This is the glowing front of a splash-shaped light box above a kiosk's window: it should look like coffee flying out of a cup. 120 a year.

Coordinates are across from the kiosk's centre and up from the floor, in mm.
- A cup sign leans in from the left. Its mouth is a straight edge from (-457, 2071) to (-308, 1927); start the splash beside it.
- Keep within -420 to 700 across and 1745 to 2200 up.
- Five clear posts, 20 across, stand behind the face at (-280, 2010), (-170, 1875), (130, 2005), (400, 1830) and (530, 2030).
- A 1 mm metal strip will be bent to follow your outline and meets the face from behind. It can't turn tighter than 12 mm.
- Coffee beans are glued on in front: 80 × 64 at (-234, 2023) and (374, 2080); 58 × 46 at (-46, 2009), (53, 2030) and (560, 2009).

The lamp is 32 mm behind the face. Indoors.

What matters is an outline that reads as a splash and that a metal strip can still follow. I draw it with 17 corners, all rounded. The tightest radius is 12 mm, the strip's limit, and the long waves run up to 400 mm.

It begins with a straight edge that lies parallel to the cup's mouth, about 3 mm away, and spreads to roughly 1000 × 350 mm, which takes in all the posts and beans.

Blue acrylic colours the light and is laser-cut from flat sheet with no tool. It is 4 mm thick. Even a full 1002 × 352 mm rectangle would weigh only 1.7 kg, or 17 N. The five posts offer 5 × 314 = 1570 mm² of bond, so they carry it at 0.01 MPa, and the thin strip's edge only has to seal in the light. The face has no holes, so no fixing shows.

CAD program (FreeCAD, mm):

```python
"""Front sign face."""

import math
import FreeCAD as App
import Part
from FreeCAD import Vector


def polar(r, angle, u=0, v=0):
    return Vector(u + r * math.cos(math.radians(angle)), v + r * math.sin(math.radians(angle)), 0)


SIGN_FACE = 4
FRONT_SPLASH = [(-398, 2019, 12), (-299, 1923, 12), (-238, 1806, 80), (-95, 1830, 110), (15, 1785, 220), (185, 1803, 400), (400, 1768, 220), (522, 1797, 80),
                (545, 1925, 110), (640, 2020, 70), (590, 2092, 90), (385, 2143, 380), (130, 2040, 190), (-20, 2090, 260), (-165, 2056, 150), (-300, 2092, 50), (-326, 2026, 18)]


def wrap(*circles):
    """The face inside a band laid anticlockwise round circles (u, v, r); it passes outside of those with a negative r."""
    runs = []
    for (u0, v0, r0), (u1, v1, r1) in zip(circles, circles[1:] + circles[:1]):
        out = math.degrees(math.atan2(v1 - v0, u1 - u0) - math.acos((r0 - r1) / math.hypot(u1 - u0, v1 - v0)))
        runs.append((polar(r0, out, u0, v0), polar(r1, out, u1, v1), out))
    edges = []
    for (u, v, r), before, after in zip(circles, runs[-1:] + runs[:-1], runs):
        turn = (after[2] - before[2]) % 360 - (360 if r < 0 else 0)
        edges.append(Part.Arc(before[1], polar(r, before[2] + turn / 2, u, v), after[0]).toShape())
        edges.append(Part.LineSegment(after[0], after[1]).toShape())
    return Part.Face(Part.Wire(edges))


def turning(a, b, c):
    return (math.atan2(c[1] - b[1], c[0] - b[0]) - math.atan2(b[1] - a[1], b[0] - a[0]) + math.pi) % math.tau - math.pi


def outline(corners):
    """An anticlockwise polygon whose corners (u, v, r) are rounded."""
    circles = []
    for a, b, c in zip(corners[-1:] + corners[:-1], corners, corners[1:] + corners[:1]):
        turn = turning(a, b, c)
        r = math.copysign(b[2], turn)
        inward = math.degrees(math.atan2(b[1] - a[1], b[0] - a[0]) + turn / 2) + 90
        centre = polar(r / math.cos(turn / 2), inward, b[0], b[1])
        circles.append((centre.x, centre.y, r))
    return wrap(*circles)


face = outline(FRONT_SPLASH)
t = SIGN_FACE

sheet = face.extrude(Vector(0, 0, t))

result = sheet
Part.show(result)
```
